The feed throat of an extruder is an open box on top of the barrel, and this is its rear wall. Heights are from the barrel's axis, widths from the centreline. The barrel is 100 mm in diameter and round where the wall stands. The box's side plates have their inner faces 45 mm out, and its rim is 140 mm up. A sheet-metal spout, 64 mm wide outside, comes down from behind at 60 degrees and must pass through the wall into the box. Its underside is about 104 mm up where it crosses the wall's inner face, and higher behind. The spout is lowered in from above with the tray, and lifted out the same way. Damp meal lies against the wall, and vibration is constant. One wall goes into each of 100 machines a year.

The spout decides the shape. It comes in from above, so a closed window would trap it. I cut a notch that is open at the rim, 66 mm wide and 39 mm deep. That gives the spout 1 mm on each side, and puts the notch's floor at 101 mm, between 2 and 3 mm under the spout. Vibration then doesn't make them rattle, and little meal escapes.

The wall is 90 mm wide, so it fits between the side plates and is welded to them at the corners. The notch leaves 12 mm on each side up to the rim, which keeps those corner welds at full height.

The lower edge is an arc of 50 mm radius that sits on the barrel, so the weld has no gap to fill.

Laser-cut S235 suits this outline, since arc and notch come in the same cut. At 3 mm it can be welded to the thick barrel without burning away. It is painted with the weldment.

CAD program (OpenSCAD, mm):

```openscad
// Throat back.

$fn = 192;

THROAT_T = 3;
TOP_Z = 312;
AXIS_Z = TOP_Z + 80;  // shaft height of an IEC 80 motor
BARREL_D = 100;
THROAT_W = 96;
THROAT_Z = 532;
SPOUT_W = 64;
SPOUT_NOTCH = 39;

// A plate that stands on the barrel and reaches so far from its axis.
module barrel_plate(width, reach, thickness) {
    linear_extrude(thickness)
        difference() {
            translate([-width / 2, 0])
                square([width, reach]);
            circle(d = BARREL_D);
        }
}

module throat_end() {
    barrel_plate(THROAT_W - 2 * THROAT_T, THROAT_Z - AXIS_Z, THROAT_T);
}

module notch() {
    translate([0, THROAT_Z - AXIS_Z, THROAT_T / 2])
        cube([SPOUT_W + 2, 2 * SPOUT_NOTCH, 2 * THROAT_T], center = true);
}

module back() {
    difference() {
        throat_end();
        notch();
    }
}

back();
```
